In the lift frame of a pallet truck, a fixed 35 mm shaft runs across below the battery box, and a plate at each end ties it to box and fork. Measured from the shaft's axis, the box's floor is 97 mm above, its back panel 135 mm behind and the rear face of its front wall 40 mm ahead; the fork begins 60 mm behind, with its top 2 mm above the axis. The lift linkage pushes each end of the shaft forward with 36 kN and down with 9 kN. The ground is 83 mm below the axis at the lowest, both seats have to be in line, and 400 plates are needed a year.

Together the two forces make 37 kN, which have to reach the box and the fork by a short way. One plate of 20 mm S355, cut by laser, meets both: its top edge is welded to the floor, its rear edge to the back panel, and a step sits on the fork's top and against its end.

In the seat the pressure is 37,000 / (35 x 20) = 53 MPa. The front lower corner has a 40 mm radius round the shaft, which leaves about 22 mm of steel there. The plate ends 41 mm below the axis, so it stays 42 mm off the ground.

The frame pulls as it is welded. The laser therefore cuts a 31 mm pilot hole, and both seats are opened and reamed together afterwards, to 35.03 mm for a ground shaft.

CAD program (build123d, mm):

```python
"""Heel plate. y runs backward from the truck's steering axis and z up from the ground, so the shaft's axis lies at y = 270, z = 83; x = 0 is the middle of the plate."""

import math
from functools import cache
from build123d import *

CUT = Mode.SUBTRACT


def sin(angle):
    return math.sin(math.radians(angle))


def tan(angle):
    return math.tan(math.radians(angle))


def flank(s, x, y=0, z=0):
    """A mounting face that looks to the left (s = -1) or right (s = 1)."""
    return Plane((x, y, z), (0, s, 0), (s, 0, 0)).location


HERE = Location()
ACROSS = flank(1, 0)  # its own x and y are the truck's y and z
FORK_TOP = 85
FORK_START = 330
BAY_FRONT = 215
HEEL_Y = 410
BAY_T = 5
BAY_WALL_T = 15
FLOOR_Z = 180
SHAFT = (270, 83)
SHAFT_D = 35
HEEL_T = 20
SHAFT_SEAT = SHAFT_D + 0.03


def outline(*corners):
    """A face through corners (u, v); a corner (u, v, r) is rounded."""
    points, turns = [Vector(*c[:2]) for c in corners], []
    for k, (p, corner) in enumerate(zip(points, corners)):
        a, b = (points[k - 1] - p).normalized(), (points[(k + 1) % len(points)] - p).normalized()
        r, half = (*corner, 0)[2], a.get_angle(b) / 2
        turns.append((p + a * (r / tan(half)), p + (a + b).normalized() * (r / sin(half) - r), p + b * (r / tan(half))) if r else (p,))
    return closed(turns)


def closed(turns):
    edges = []
    for turn, after in zip(turns, turns[1:] + turns[:1]):
        edges += [Edge.make_three_point_arc(*turn)] if len(turn) == 3 else []
        edges += [Edge.make_line(turn[-1], after[0])] if (turn[-1] - after[0]).length > 1e-6 else []
    face = Face(Wire(edges))
    return face if face.normal_at().Z > 0 else -face


def pad(face, start, end, at=HERE, mode=Mode.ADD):
    """Extrudes a sketch from height start to end over the plane at."""
    extrude(at * Pos(0, 0, start) * face, end - start, dir=Plane(at).z_dir, mode=mode)


def boss(d, start, end, at=HERE, points=((0, 0),), mode=Mode.ADD):
    with Locations(*[at * Pos(*p, (start + end) / 2) for p in points]):
        Cylinder(d / 2, abs(end - start), mode=mode)


def drill(d, at=HERE, points=((0, 0),), start=-25, end=25):
    boss(d, start, end, at, points, CUT)


@cache
def make_heel_plate():
    nose, rear, low, step = BAY_FRONT + BAY_WALL_T, HEEL_Y - BAY_T, SHAFT[1] - 41, FORK_START - 1
    with BuildPart() as heel:
        pad(outline((nose, FLOOR_Z), (nose, low, 40), (step, low, 25), (step, FORK_TOP), (rear, FORK_TOP), (rear, FLOOR_Z)), -HEEL_T / 2, HEEL_T / 2, ACROSS)
        drill(SHAFT_SEAT, ACROSS, [SHAFT])
    return heel.part


result = make_heel_plate()
```
